A fixed, hardened pin of 2 mm carries two gears in a servo, and each of its ends must be held in a glass-filled nylon housing without working loose. The harder-loaded end presses sideways with about 215 N at stall and enters 1.7 mm; the housing offers a round boss with room for a holder up to 6 mm across and 2.2 mm deep, flush with the space where a steel pinion turns and rubs lightly in grease. One cover is closed over the standing pin, so the pin has to find its hole. Two holders go into each servo, 100,000 a year.

Straight in the nylon, the pin would press with 215 / (2 x 1.7) = 63 MPa and soon wear its hole oval. A bush 5.5 mm across and 2 mm long spreads the same force to 215 / (5.5 x 2) = 20 MPa.

Brass C360 suits it: it turns quickly from bar, and a greased steel pinion can rub on its end face. The outside is knurled and goes into a seat 0.04 mm smaller, which holds it against turning and creeping out.

The bore is 2.01 mm, snug enough to keep the gear centres true. On the gear side it has a 90° countersink, 0.25 mm wide, to catch the pin as the cover closes. Chamfers of 0.15 mm on the outer edges start the bush in its seat.

The model, in CadQuery:

```python
"""Centre bush."""

import cadquery as cq

CENTRE_PIN_D = 2
PIN_PLAY = 0.01
CENTRE_BUSH_D = 5.5
BUSH_LENGTH = 2
BUSH_EDGE = 0.15
BUSH_LEAD = 0.25
diameter = CENTRE_BUSH_D
pin_d = CENTRE_PIN_D

bore = (pin_d + PIN_PLAY) / 2
bush = (
    cq.Workplane("XY")
    .circle(diameter / 2)
    .extrude(BUSH_LENGTH)
    .edges("%CIRCLE")
    .chamfer(BUSH_EDGE)
    .faces(">Z")
    .workplane()
    .cskHole(2 * bore, 2 * (bore + BUSH_LEAD), 90)
)

result = bush
```
